A drone's retracting leg hangs under a 1.9 mm aluminium frame plate, which is too thin to take a hard landing alone. This part lies between the two and carries the leg's moment to the frame's three nearest arm roots.

Datum: frame centre, x outboard through the leg.

- Arm roots: M3 screws at (118, 0) and (59, ±102.2).
- Leg unit: M3 screws at (89, ±8.5) and (133, ±8.5), with its pivot at x = 118.
- Landing: 107 N upward, 103 mm outboard of the pivot and 215 mm fore or aft of it, about 25 N m.
- A rubber cable grommet, 14 mm across, sits at (72, 24); its soft rim may be pressed slightly.
- Keep clear of hexagon posts 6.4 mm across corners at (61, ±42), and shell bosses 12 mm wide at (123, ±40) and (96, ±86).
- Outdoor use.
- 600 a year.

The three arm roots lie on an arc, so the part becomes a flat, swept shape: a broad middle under the leg and two limbs out to the side screws. Laser cutting suits it, in 6061-T6 with a black anodised finish.

Bending decides the thickness. At 3.42 mm it is (3.42 / 1.9)³ = 5.8 times as stiff as the same width of frame plate. I estimate about 200 MPa at a landing on the skid's end, against a yield of 276 MPa; this has to be proved by test.

The limbs taper to 14 mm at their ends, where the bending moment has fallen. The middle runs from x = 83 to 138, past both pairs of leg screws. The inner edge presses about 0.15 mm into the grommet's soft rim, so that the limb keeps its width there. A 30 mm radius softens the inner corners, where limb and middle meet.

The part in CadQuery (millimetres):

```python
"""Leg doubler. It lies between the frame plate and a leg unit (retract), and is held by the inner screws of three arm roots (tongues)."""

from math import atan2, cos, degrees, hypot, radians, sin
import cadquery as cq

ARMS = 6
M3_HOLE = 3.4
TONGUE_BOLTS = (118, 146)
DOUBLER_T, DOUBLER_END, DOUBLER_X, DOUBLER_Y = 3.42, 7, (83, 112, 138), (14, 26, 15)  # it takes a leg's moment to the three nearest arm roots
PIVOT_X = 118
POST_X = -29
BLOCK_X = 15
POST_BOLT_Y = 8.5


def polar(r, angle):
    return r * cos(radians(angle)), r * sin(radians(angle))


def turn(point, angle):
    return polar(hypot(*point), degrees(atan2(point[1], point[0])) + angle)


def plate(corners, thickness):
    """A polygon plate on XY; the third number rounds that corner."""
    body = cq.Workplane("XY").polyline([c[:2] for c in corners]).close().extrude(thickness)
    for x, y, radius in corners:
        body = body.edges(cq.selectors.NearestToPointSelector((x, y, thickness / 2))).fillet(radius)
    return body


RETRACT_BOLTS = [(PIVOT_X + x, s * POST_BOLT_Y) for x in (POST_X, BLOCK_X) for s in (-1, 1)]
DOUBLER_BOLTS = [polar(TONGUE_BOLTS[0], k * 360 / ARMS) for k in (-1, 0, 1)]

(inner, waist, outer), (inner_y, waist_y, outer_y), (x, y) = DOUBLER_X, DOUBLER_Y, DOUBLER_BOLTS[-1]
tip = [(x + dx, y + dy, DOUBLER_END - 1) for dx, dy in (turn((DOUBLER_END, s * DOUBLER_END), 90 + 180 / ARMS) for s in (-1, 1))]
half = [(outer, outer_y, 2), (waist, waist_y, 10), *tip, (inner, inner_y, 30)]
doubler = (
    plate([*half, *[(px, -py, r) for px, py, r in half[::-1]]], DOUBLER_T)
    .faces(">Z")
    .workplane(origin=(0, 0, 0))
    .pushPoints(DOUBLER_BOLTS + RETRACT_BOLTS)
    .hole(M3_HOLE)
)

result = doubler
```
